Each pair of track wheels on a field robot turns on two bearings, one at each end of a fixed steel sleeve, and we need the pin that goes through all three, 280 a year. The sleeve is 67 mm long with a 20 mm reamed bore; each bearing has a 20 mm bore and is 20.6 mm wide, so the stack is 108.2 mm long, and an 8 mm thick cap must clamp the inner ring at each end with an M10 x 25 bolt. On a bump, one wheel pair can carry 4.1 kN, half of it at the middle of each bearing, and the pin must come out again after seasons in wet soil.

The caps have to press on the bearings and never on the pin, so the pin is 107.2 mm long, 1 mm shorter than the stack. If it were longer than the stack, the inner rings would stay loose however tight the bolts.

It is turned from C45 bar to 19.95 mm and zinc-plated against rust; 0.01 mm of zinc all round brings it to 19.97 mm, which slides through the 20 mm bores by hand. Each end has an M10 thread, 20 mm deep in a 26 mm drilled hole. The bolt reaches about 16.5 mm into it and so cannot bottom. The highest bending is at the sleeve's end: 2,050 N x 10.3 mm = 21 N m, or about 28 MPa with the drilled core taken off. The bolts stretch the pin as well: a fully tightened M10 of class 8.8 pulls with about 30 kN, which is 117 MPa on the same section. Together that makes 145 MPa. C45 yields only above 300 MPa, so no heat treatment is needed. Chamfers of 1 mm lead the pin in.

The part in FreeCAD (millimetres):

```python
"""Axle."""

import FreeCAD as App
import Part
from FreeCAD import Vector

B3204 = (20, 28.6, 47, 20.6, 2)
BEARING_Y = 33.5
AXLE_PLAY = 0.03
AXLE_L = 2 * (BEARING_Y + B3204[3]) - 1
COARSE = {3: 0.5, 4: 0.7, 5: 0.8, 6: 1, 8: 1.25, 10: 1.5, 12: 1.75}
AXLE_THREAD = (10, 20, 26)
Z = Vector(0, 0, 1)


def rod(d, start, way, length):
    return Part.makeCylinder(d / 2, length, start, way)


def tapped(thread, start, way):
    """A blind thread with the tapping drill's hole and point beyond it."""
    d, full, drilled = thread
    core = d - COARSE[d]
    point = Part.makeCone(core / 2, 0, 0.18 * core, start + way * drilled, way)
    return rod(d, start, way, full).multiFuse([rod(core, start, way, drilled), point])


def polygon(points):
    return Part.Face(Part.makePolygon([*points, points[0]]))


def turned(outside):
    """The half section of a round piece, from its outside as (diameter, z), with z rising."""
    inside = [(0, outside[0][1]), (0, outside[-1][1])]
    return polygon([Vector(d / 2, 0, z) for d, z in [*outside, *inside[::-1]]])


def barrel(d, z0, z1, edge=0.5):
    """A cylinder with both ends chamfered; a negative edge gives a bore's lead-ins."""
    return [(d - 2 * edge, z0), (d, z0 + abs(edge)), (d, z1 - abs(edge)), (d - 2 * edge, z1)]


AXLE = barrel(B3204[0] - AXLE_PLAY, 0, AXLE_L, 1)
profile = AXLE
thread = AXLE_THREAD

piece = turned(profile).revolve(Vector(0, 0, 0), Z, 360)
piece = piece.cut(tapped(thread, Vector(0, 0, 0), Z))
piece = piece.cut(tapped(thread, Vector(0, 0, profile[-1][1]), -Z))

result = piece.removeSplitter()
Part.show(result)
```
